Each side cover is held by screws in deep wells, and two of the wells, at its front end, need hiding. One piece should close both, keep grit out, and pull off for service. Datum: the screws' seat plane, x outward; y runs along the robot, z up. This is the right cover; the left one is the same piece turned half round, so there these wells are at the robot's rear.

- Wells: the lower is at y = 0, z = 0, the upper 13 mm further forward and 27 higher. Both are 7.2 mm across at the seat and widen by 0.7 degrees a side. The screw heads are 2.9 mm high.
- The cover's face lies about 15.5 mm out at the lower well and 13.5 at the upper, curved at a 600 mm radius in plan. Behind them the face is a field sunk by 1.5 mm, whose edge runs across both wells.
- Stay within 25 mm of one of the wells.

Wet, chlorinated and sunny. 40,000 a year.

No screw may show, so the pad holds itself: two soft plugs push into the wells. Each has two rings about 0.5 mm larger than the well, which seal out grit and grip, yet give way to a firm pull. The plugs are hollow, with a bore of about 3 mm, so that the rings can yield. They end 7 mm above the seat, 4 mm clear of the screw heads.

Moulded TPE gives plugs and pad in one piece. The pad is about 34 x 47 mm and 1.65 mm thick, with its outer edge rounded by 0.9 mm. Its back follows the cover's curve and rests on the face in front of the sunk field. Over the field itself it stands about 1.5 mm clear.

CAD program (CadQuery, mm):

```python
"""Front pad, drawn in its place on the right side cover: the screws' seat plane is x = 154.3, the lower well is at y = -90, z = 95, and forward is -y."""

import math
import cadquery as cq

DRAFT = math.tan(math.radians(1))
SHIELD = [(172, 72), (176, 88), (177, 112), (176, 134), (169.5, 153)]
SHIELD_R = 600
PAD = [(-90, 134, 3), (-103, 134, 6), (-114, 123, 10), (-100, 86.5, 5), (-76, 86.5, 3), (-94, 115, 20)]
COVER_SCREWS, WELL_D = [(-103, 122), (-90, 95)], 7.2
X = cq.Vector(1, 0, 0)


def outline(corners, grow=0.0, height=0.0):
    """A closed outline through counterclockwise corners (y, z, radius) at x = height, grown outward."""
    points = [cq.Vector(height, y, z) for y, z, _ in corners]
    bends = []
    for corner, before, here, after in zip(corners, points[-1:] + points[:-1], points, points[1:] + points[:1]):
        a, b = (here - before).normalized(), (after - here).normalized()
        here = here + (a + b).cross(X) * (grow / (1 + a.dot(b)))
        angle = math.atan2(a.cross(b).x, a.dot(b))
        radius = corner[2] + grow * math.copysign(1, angle)
        leg = radius * math.tan(abs(angle) / 2)
        bends.append((here - a * leg, a, here + b * leg))
    edges = []
    for (start, way, end), following in zip(bends, bends[1:] + bends[:1]):
        edges.append(cq.Edge.makeTangentArc(start, way, end))
        edges.append(cq.Edge.makeLine(end, following[0]))
    return cq.Wire.assembleEdges(edges)


def drafted(corners, start, end, draft=DRAFT, grow=0.0):
    """An extrusion that narrows from start to end."""
    wires = [outline(corners, grow, start), outline(corners, grow - draft * abs(end - start), end)]
    return cq.Workplane(obj=cq.Solid.makeLoft(wires, True))


def shield(inset=0.0):
    """All that lies behind the face of the right side cover."""
    axis = SHIELD[2][0] - SHIELD_R
    return (
        cq.Workplane("XZ")
        .spline([(x - inset, z) for x, z in SHIELD])
        .lineTo(120, SHIELD[-1][1])
        .lineTo(120, SHIELD[0][1])
        .close()
        .revolve(34, (axis, 0), (axis, 1))
        .rotate((axis, 0, 0), (axis, 0, 1), -17)
    )


def make_front_pad():
    pad = drafted(PAD, 160, 185, 2 * DRAFT, 0.3).intersect(shield(-1.7))
    pad = pad.faces(">X").edges().fillet(0.9)
    pad = pad.cut(shield(-0.05))
    r = WELL_D / 2  # a soft plug, whose two rings are 0.5 over the well's size
    rings = [point for x in (166, 163.5) for point in ((x + 0.5, r), (x, r + 0.38), (x - 1.2, r))]
    for y, z in COVER_SCREWS:
        plug = (
            cq.Workplane("XZ", origin=(0, y, z))
            .polyline([(180, 1.4), (180, r + 0.18), *rings, (161.3, r - 0.4), (161.3, 1.6)])
            .close()
            .revolve(360, (0, 0), (1, 0))
        )
        pad = pad.union(plug.intersect(shield(-1)))
    return pad


result = make_front_pad()
```
